Inside a vibratory feeder, the coil and all its connections sit on an iron backplate and are changed with it as one unit. We need the body that encloses them, so that no wire can swing and nothing live lies bare. Distances run forward from the backplate's inner face, which is 85 mm across; radii are from the coil's axis.

- Hub: 36 mm across.
- Bobbin: from 15 to 53 mm, flanges 70 mm across, winding 66 mm. Its front face must stay free to rest on a rubber cushion.
- Three solder terminals and a diode behind the bobbin, no closer than 6 mm to the face.
- Cord anchor: out to radius 40.6 mm, 3 mm high.
- Earth screw: out to radius 38 mm, 4.8 mm high.
- Housing round it all: 86 mm bore for the first 13.5 mm, then 81 mm, narrowing to 78 mm.

The unit swings 0.6 mm at 60 Hz on 230 V, and the coil gives off 7.5 W. Yearly need: 600.

A separate cover would leave wires free to shake at (2π × 60)² × 0.3 mm = 43 m/s². Epoxy poured round the finished connections grips each wire and joint, insulates them, and carries the coil's heat outward. At 600 a year a sleeve standing on the backplate is mould enough.

The jacket is 74 mm across at the front, which puts 4 mm of resin over the winding and 2 mm over the bobbin's flanges. That isn't wide enough for the cord anchor and the earth screw, which reach radii of 40.6 and 38 mm. So the last 7 mm widen to a foot of 84 mm, with a cone above it. The foot still clears the housing by 1 mm all round.

The sides taper by 1°, so that the sleeve draws off forward. The resin stops 1 mm short of the bobbin's front face, which leaves that face clean for the cushion. Behind the terminals, 6 mm remain to the iron.

The part in build123d (millimetres):

```python
"""Coil jacket. Resin round the winding, the terminals, the diode, the cord's barb and cores, and the earth screw.

z = 0 is the bobbin's front face, and z runs rearward along the coil's axis to the backplate's inner face at z = 53.
"""

from math import cos, radians, sin, tan
from build123d import *

LEAN = 20
U = Vector(cos(radians(LEAN)), 0, -sin(radians(LEAN)))
V = Vector(sin(radians(LEAN)), 0, cos(radians(LEAN)))
Y = Vector(0, 1, 0)
AXIS_V = 126  # coil, armature and plunger
DRAFT = 1
REAR_U = 126
CAVITY_U = 66
REGISTER_H = 7
EDGE_BREAK, CHAMFER = 0.5, 1
SQUEEZED_T = 2.5
COIL_U, COIL_L, COIL_D, JACKET_D = CAVITY_U + SQUEEZED_T, 38, 66, 74
COIL_END_U = COIL_U + COIL_L
JACKET_FOOT_D, JACKET_FOOT_HS, FREEBOARD = 84, (7, 15), 1  # the resin stands on the backplate, and stops under the bobbin's front face
BOBBIN_BORE, BOBBIN_WALL, BOBBIN_D, BOBBIN_R, FLANGE_DRAFT, BORE_DRAFT = 30, 2, 70, 1, 0.4, 0.4
TERMINALS = ((-17, 26), (0, 26), (15, -26))  # live, diode to coil, neutral
TERMINAL_BOSS = 3
TERMINAL_BOSS_D = 5
TERMINAL_PIN_L = 4
TERMINAL_NECK = 1.6
TERMINAL_H = 6
TERMINAL_HOLE = 1.9  # the pin's knurl, which bites 0.2 more, is drawn plain
TURRET_D, TURRET_T, TURRET_PITCH = 4, 0.8, 2.6  # two grooves, each for one wire
LEAD_SLOTS = ((45, 17), (-25, 30))  # angle and inner radius: the start comes in at the tube, and the finish leaves from the last layer
LEAD_SLOT_W, LEAD_OUT = 3, 2.5
CORE_ROOM, LEAD_ROOM, FORK_D, FORK_L = 4.5, 2.5, 9, 8  # the resin closes round the wires; their rooms in it are drawn a little wider
DIODE_D, DIODE_L, DIODE_LEAD = 2.7, 5.2, 0.8  # DO-41
PLATE_T = 3
PLATE_U = REAR_U + SQUEEZED_T
REGISTER_U, PLATE_FACE_U = PLATE_U - REGISTER_H, PLATE_U + PLATE_T
PLATE_BOSS_H = 3
NUT_U = PLATE_FACE_U + PLATE_BOSS_H
HUB_D = 36
CORD_AT = (-10, -31)
CORD_SLOT = (16, 12)
RELIEF_D = 19
RELIEF_L = 9.5
RELIEF_H = 16
RELIEF_R = 3
RELIEF_TURN = -55  # from straight down toward the side: the cord passes under the lower bolt, and leaves room for a socket
RELIEF_NECK, RELIEF_GRIP, RELIEF_BARB = NUT_U - REGISTER_U, 0.5, (0.8, 3)  # the neck is squeezed in its slot, and the barb is cast into the resin
BARB_ANGLE = 25
EARTH_AT = (30, 16)
EARTH_L = 6
RING_T = 0.8
M4, M5, M6, M8 = 4, 5, 6, 8
LOCK_WASHERS = {M4: (4.1, 7.6, 0.9), M5: (5.1, 9.2, 1.2), M6: (6.1, 11.8, 1.6), M8: (8.1, 14.8, 2)}  # DIN 127 B: bore, outside, thickness
SPLIT = 0.6
PAN_HEAD = (8, 3.1)
HANGING = (Align.CENTER, Align.CENTER, Align.MAX)


def at(u, v, y=0):
    """A point given along the stroke, up the springs and across the machine."""
    return U * u + V * v + Y * y


def rearward(u, v=AXIS_V, y=0):
    return Plane(at(u, v, y), x_dir=Y, z_dir=U)


def forward(u, v=AXIS_V, y=0):
    return Plane(at(u, v, y), x_dir=-Y, z_dir=-U)


def near(shapes, *points):
    """The vertices or edges whose middles lie nearest to the points."""
    return [min(shapes, key=lambda s: (s.center() - Vector(p)).length) for p in points]


def rounded(*corners):
    """An outline through corners (x, y) or (x, y, radius)."""
    with BuildSketch(mode=Mode.PRIVATE) as outline:
        with BuildLine():
            Polyline([c[:2] for c in corners], close=True)
        make_face()
        for corner in corners:
            if len(corner) == 3:
                fillet(near(outline.vertices(), corner[:2]), corner[2])
    return outline.sketch


def turned(*corners):
    """A half section (radius, z) to revolve."""
    return Plane.XZ * rounded(*corners)


def spool():
    """Tube and flanges of the bobbin."""
    bore, tube, rim = BOBBIN_BORE / 2, BOBBIN_BORE / 2 + BOBBIN_WALL, BOBBIN_D / 2
    with BuildPart(mode=Mode.PRIVATE) as plain:
        revolve(turned(
            (bore + BORE_DRAFT, 0), (rim, 0), (rim, BOBBIN_WALL - FLANGE_DRAFT), (tube, BOBBIN_WALL, BOBBIN_R), (tube, COIL_L - BOBBIN_WALL, BOBBIN_R),
            (rim, COIL_L - BOBBIN_WALL + FLANGE_DRAFT), (rim, COIL_L), (bore, COIL_L)), Axis.Z)
    return plain.part


def make_bobbin():
    with BuildPart() as bobbin:
        add(spool())
        with Locations(*[(x, y, COIL_L + TERMINAL_BOSS) for x, y in TERMINALS]):
            Cone(TERMINAL_BOSS_D / 2 + 0.1, TERMINAL_BOSS_D / 2, TERMINAL_BOSS, align=HANGING)
            fillet(near(bobbin.edges().filter_by_position(Axis.Z, COIL_L - 0.1, COIL_L + 0.1), *[(x, y, COIL_L) for x, y in TERMINALS]), BOBBIN_R)
            Cylinder(TERMINAL_HOLE / 2, TERMINAL_PIN_L, align=HANGING, mode=Mode.SUBTRACT)
            fillet(bobbin.edges(Select.LAST).filter_by(GeomType.CIRCLE).group_by(Axis.Z)[0], EDGE_BREAK)
        # Slots for the ends of the wire, open to the rim
        with BuildSketch(Plane.XY.offset(COIL_L)):
            for angle, radius in LEAD_SLOTS:
                with PolarLocations(radius + BOBBIN_D / 4, 1, angle):
                    SlotOverall(BOBBIN_D / 2, LEAD_SLOT_W)
        extrude(amount=-BOBBIN_WALL - BOBBIN_R, taper=DRAFT, mode=Mode.SUBTRACT)
    return bobbin.part


def make_coil_winding():
    tube, flange = (BOBBIN_BORE + BOBBIN_WALL) / 2, BOBBIN_WALL / 2
    with BuildPart() as winding:
        revolve(turned((tube, flange), (COIL_D / 2, flange), (COIL_D / 2, COIL_L - flange), (tube, COIL_L - flange)), Axis.Z)
        add(spool(), mode=Mode.SUBTRACT)
    return winding.part


def wire_room(way, d):
    with BuildPart(mode=Mode.PRIVATE) as room:
        with BuildLine():
            path = Spline([(x, y, u - COIL_U) for x, y, u in way])
        with BuildSketch(Plane(path @ 0, z_dir=path % 0)):
            Circle(d / 2)
        sweep()
    return room.part


def make_lock_washer(bore, outside, thickness):
    with BuildPart() as washer:
        with BuildSketch():
            Circle(outside / 2)
            Circle(bore / 2, mode=Mode.SUBTRACT)
            Rectangle(outside, SPLIT, align=(Align.MIN, Align.CENTER), mode=Mode.SUBTRACT)
        extrude(amount=thickness)
    return washer.part


def screw_section(length, head_d, head_h, edge_r):
    shank, head = M4 / 2, head_d / 2
    return turned((0, -length), (shank - EDGE_BREAK, -length), (shank, EDGE_BREAK - length), (shank, 0), (head, 0), (head, head_h, edge_r), (0, head_h))


def make_strain_relief():
    """The elbow that is moulded onto the cord, which leaves toward -y; z = 0 is the face of its boss."""
    barb, barb_l = RELIEF_BARB
    with BuildPart() as relief:
        with BuildSketch():
            RectangleRounded(RELIEF_D, 2 * RELIEF_L, RELIEF_R + CHAMFER)
            split(bisect_by=Plane.XZ)
            Circle(RELIEF_D / 2)
        extrude(amount=RELIEF_H)
        fillet(relief.edges().group_by(Axis.Z)[-1], RELIEF_R)
        with BuildSketch():
            SlotOverall(*[size + RELIEF_GRIP for size in CORD_SLOT])
        extrude(amount=-RELIEF_NECK)
        with BuildSketch(Plane.XY.offset(-RELIEF_NECK)):
            SlotOverall(*[size + 2 * barb for size in CORD_SLOT])
        extrude(amount=-barb_l, taper=BARB_ANGLE)
    return relief.part


def make_earth_screw():
    height = PAN_HEAD[1]
    with BuildPart() as screw:
        revolve(screw_section(EARTH_L, *PAN_HEAD, height / 2), Axis.Z)
        # Cross recess
        for turn in (0, 90):
            recess = Rot(0, 0, turn) * turned((-M4 / 2, height), (-EDGE_BREAK, height / 3), (EDGE_BREAK, height / 3), (M4 / 2, height))
            extrude(recess, EDGE_BREAK, both=True, mode=Mode.SUBTRACT)
    return screw.part


def make_diode():
    with BuildPart() as diode:
        Cylinder(DIODE_D / 2, DIODE_L, rotation=(0, 90, 0))
        Cylinder(DIODE_LEAD / 2, TERMINALS[1][0] - TERMINALS[0][0] + TURRET_D, rotation=(0, 90, 0))
    return diode.part


def on_axis(u, place):
    """u, v and y of a place given about the coil's axis."""
    return u, AXIS_V + place[1], place[0]


TERMINAL_U = COIL_END_U + TERMINAL_BOSS
ELBOW = Plane(rearward(*on_axis(NUT_U, CORD_AT)).location * Rot(0, 0, RELIEF_TURN))
DIODE_AT = ((TERMINALS[0][0] + TERMINALS[1][0]) / 2, TERMINALS[0][1] + (TERMINAL_NECK + DIODE_LEAD) / 2)
WRAP_US = [TERMINAL_U + (TURRET_T + TURRET_PITCH) / 2 + k * TURRET_PITCH for k in (0, 1)]  # the turrets' grooves
DIODE_PLACE, EARTH_PLACE = rearward(*on_axis(WRAP_US[0], DIODE_AT)), forward(*on_axis(REGISTER_U - RING_T, EARTH_AT))
CORE_U, LAY_U, WRAP_U, LEAD_U = REGISTER_U - RELIEF_BARB[1], COIL_END_U + 4.3, WRAP_US[1], COIL_END_U - BOBBIN_WALL
CORE_WAYS = {"L": [(-15, -24, LAY_U), (-22, -6, LAY_U + 1), (-22, 14, WRAP_U - 1), (*TERMINALS[0], WRAP_U)],
             "N": [(-3, -29, LAY_U), (6, -26.5, WRAP_U - 1.5), (*TERMINALS[2], WRAP_U)],
             "PE": [(-3, -34, LAY_U), (9, -34.5, LAY_U + 2), (22, -29, CORE_U - 2), (29, -16, CORE_U), (30, 0, CORE_U + 1), (*EARTH_AT, CORE_U + 1)]}
LEAD_PLACES = [tuple(Vector(radius + LEAD_OUT, 0).rotate(Axis.Z, angle))[:2] for angle, radius in LEAD_SLOTS]
LEAD_WAYS = [[(*LEAD_PLACES[0], LEAD_U), (13.5, 14.5, LAY_U - 1.5), (8, 19, WRAP_U - 1), (*TERMINALS[1], WRAP_U)],
             [(*LEAD_PLACES[1], LEAD_U), (29.5, -14, LAY_U - 3.5), (27, -16, WRAP_US[0]), (21, -21, WRAP_US[0]), (*TERMINALS[2], WRAP_US[0])]]

base, slope, foot = REGISTER_U - COIL_U, tan(radians(DRAFT)), JACKET_FOOT_D / 2
step, waist = (base - height for height in JACKET_FOOT_HS)
with BuildPart() as jacket:
    revolve(turned(
        (HUB_D / 2, FREEBOARD), (JACKET_D / 2, FREEBOARD), (JACKET_D / 2 + waist * slope, waist), (foot - (base - step) * slope, step), (foot, base),
        (HUB_D / 2, base)), Axis.Z)
    add([make_bobbin(), make_coil_winding()], mode=Mode.SUBTRACT)
    with Locations(*[(x, y, COIL_L + TERMINAL_BOSS + TERMINAL_H) for x, y in TERMINALS]):
        Cylinder(TURRET_D / 2, TERMINAL_H + TERMINAL_PIN_L, align=HANGING, mode=Mode.SUBTRACT)
    potted = [DIODE_PLACE * make_diode(), ELBOW * make_strain_relief(),
              EARTH_PLACE * make_lock_washer(*LOCK_WASHERS[M4]), EARTH_PLACE.offset(LOCK_WASHERS[M4][2]) * make_earth_screw()]
    add([rearward(COIL_U).to_local_coords(piece) for piece in potted], mode=Mode.SUBTRACT)
    # The wires, from where the cord forks and from the winding
    with Locations((*CORD_AT, CORE_U - COIL_U + 1)):
        Cylinder(FORK_D / 2, FORK_L + 1, align=HANGING, mode=Mode.SUBTRACT)
    for way in CORE_WAYS.values():
        add(wire_room([(*CORD_AT, LAY_U + 1.5), *way], CORE_ROOM), mode=Mode.SUBTRACT)
    for way in LEAD_WAYS:
        add(wire_room(way, LEAD_ROOM), mode=Mode.SUBTRACT)

result = jacket.part
```
